A turbocharged engine sends its intake air through a cooler and back. At each of the cooler's two tanks this part joins the tank to a rubber hose. The yearly need is 600.

- Tank: welded aluminium, wall 5. The flat face for the joint is 89 wide, and the port's centre lies 44 from its inner edge. The port can be bored to suit.
- The cooler's front plane is 19 in front of that face. The hose must end 10 in front of the plane.
- Hose: bore 76, pushed on by 40, held by a clip 19 wide whose middle is 20 from the hose's end.
- Air: 1.6 bar, up to about 180 °C, with engine vibration.
- The hose must not creep off, and the joint to the tank must be airtight.

The pressure tries to push the hose off with 4,536 mm² x 0.16 MPa = 726 N. A clip on a smooth pipe would rely on friction alone, so the stub needs a bead in front of the clip.

The length adds up from the interfaces: 19 to the front plane, 10 free and 40 under the hose, so 69. The outside is 76 to match the hose, and the bore is 70. The 3 mm wall is far more than the pressure needs, at about 2 MPa of hoop stress, but it gives the weld something to bite on.

The bead rises 1 mm, to a diameter of 78, within the last 6 mm. Its tip tapers to 75 so that the hose starts easily. The clip's edge stays 4.5 behind the bead.

6061 aluminium welds to the tank. The profile is round throughout, so the stub is turned, bead and bore together.

The part in FreeCAD (millimetres):

```python
"""Charge air stub."""

import FreeCAD as App
import Part
from FreeCAD import Vector

FRAME_T = 4
CHARGE_D = 76
STUB_L = 50
STUB_T = 3
BEAD_H = 1
BEAD_L = 6
AIR_TANK_W = 100
LUG_T = 12
GROMMET_LIP = 3
AIR_TANK_X = FRAME_T + GROMMET_LIP + LUG_T + AIR_TANK_W / 2

AIR_STUB_L = STUB_L + AIR_TANK_X - AIR_TANK_W / 2


def stub_outside(d, length):
    r = d / 2
    return [
        Vector(r - BEAD_H / 2, 0, length),
        Vector(r + BEAD_H, 0, length - BEAD_L / 3),
        Vector(r + BEAD_H, 0, length - BEAD_L * 2 / 3),
        Vector(r, 0, length - BEAD_L),
        Vector(r, 0, 0),
    ]


d = CHARGE_D
length = AIR_STUB_L

points = [*stub_outside(d, length), Vector(d / 2 - STUB_T, 0, 0), Vector(d / 2 - STUB_T, 0, length)]
profile = Part.Face(Part.makePolygon(points + points[:1]))

result = profile.revolve(Vector(0, 0, 0), Vector(0, 0, 1), 360)
Part.show(result)
```
